Inside a robot's hood, the top of the rear frame must be held at a fixed distance from an upright wall.

- The wall is vertical. The frame leans 8° toward it at the top.
- On the part's level axis the two facing surfaces are 200.5 mm apart.
- Wall and frame are each 3 mm sheet with a 5.5 mm hole on that axis. The frame's hole is square to its leaning face. Screws come from the outer sides.
- A person pushing or pulling the hood's top puts up to 100 N along each of these parts.
- Circuit boards hang nearby, so nothing may come loose.
- It is dry inside, at room temperature.
- Two per robot, 80 a year.

A bar in plain push and pull needs very little section: 100 N on 16 mm aluminium is 0.5 MPa. The diameter comes from the ends instead.

The rear end is sawn at 8° so that it lies flat on the leaning frame, and its M5 thread is square to that cut. Over 11 mm of depth the thread drifts 1.5 mm off the bar's axis. A 16 mm bar still leaves 4 mm of wall beside it, and a broad seat round the hole that keeps the frame from rocking.

The front end is cut square, with the same thread on the axis. Both threads are blind and 11 deep, enough for an M5 x 12 screw through the 3 mm sheet. With only 3 mm clamped under each head, plain screws could work loose over the circuit boards, so both go in with medium-strength threadlocker, of a grade that cures on anodised aluminium.

Round bar, two saw cuts and two tapped holes are all it takes, and the part is then anodised. The length of 200.5 on the axis sets the frame's position, so there is no distance to adjust at assembly. The bar must only be turned until its slanted end lies flat on the frame: the front screw stays slack until the rear one is tight, and both are tightened before the threadlocker sets.

The part in CadQuery (millimetres):

```python
"""Hood tie. It holds the rear hoop's top. Its rear end is cut to the hoop's lean."""

import math
import cadquery as cq

PITCH = {3: 0.5, 4: 0.7, 5: 0.8, 6: 1, 8: 1.25, 10: 1.5}  # ISO coarse threads
STOUT = 3.04


def cos(degrees):
    return math.cos(math.radians(degrees))


def sin(degrees):
    return math.sin(math.radians(degrees))


def drilled_depth(m, depth):
    """A blind hole is drilled on past its thread."""
    return depth + 3 * PITCH[m]


def core(m):
    """The drill that goes before a tap."""
    return round(m - PITCH[m] + 0.01, 1)


HOOD_Z0 = 848
HOOD_Z1 = 1336
HOOD_MID = (HOOD_Z0 + HOOD_Z1) / 2
BACK_Y = 205
BACK_LEAN = 8
BAY_Y = -45
REAR_HOOP_IN = 14
TIE_D, TIES = 16, [(163, 1300), (-163, 1300)]  # from the cross wall to the rear hoop
TIE_END = BACK_Y - (REAR_HOOP_IN + STOUT + (TIES[0][1] - HOOD_MID) * sin(BACK_LEAN)) / cos(BACK_LEAN)
TIE_L = TIE_END - BAY_Y - STOUT
TIE_M, TIE_THREAD = 5, 11  # both screws go in with threadlocker

front = cq.Workplane("XZ")
rear = cq.Workplane(
    cq.Plane(origin=(0, TIE_L, 0), xDir=(-1, 0, 0), normal=(0, cos(BACK_LEAN), sin(BACK_LEAN)))
)

tie = (
    front.circle(TIE_D / 2)
    .extrude(-TIE_L - TIE_D)
    .cut(rear.rect(3 * TIE_D, 3 * TIE_D).extrude(2 * TIE_D))
)
for end in (front, rear):
    tie = (
        tie.copyWorkplane(end)
        .pushPoints([(0, 0)])
        .cboreHole(core(TIE_M), TIE_M, TIE_THREAD, drilled_depth(TIE_M, TIE_THREAD))
    )

result = tie
```
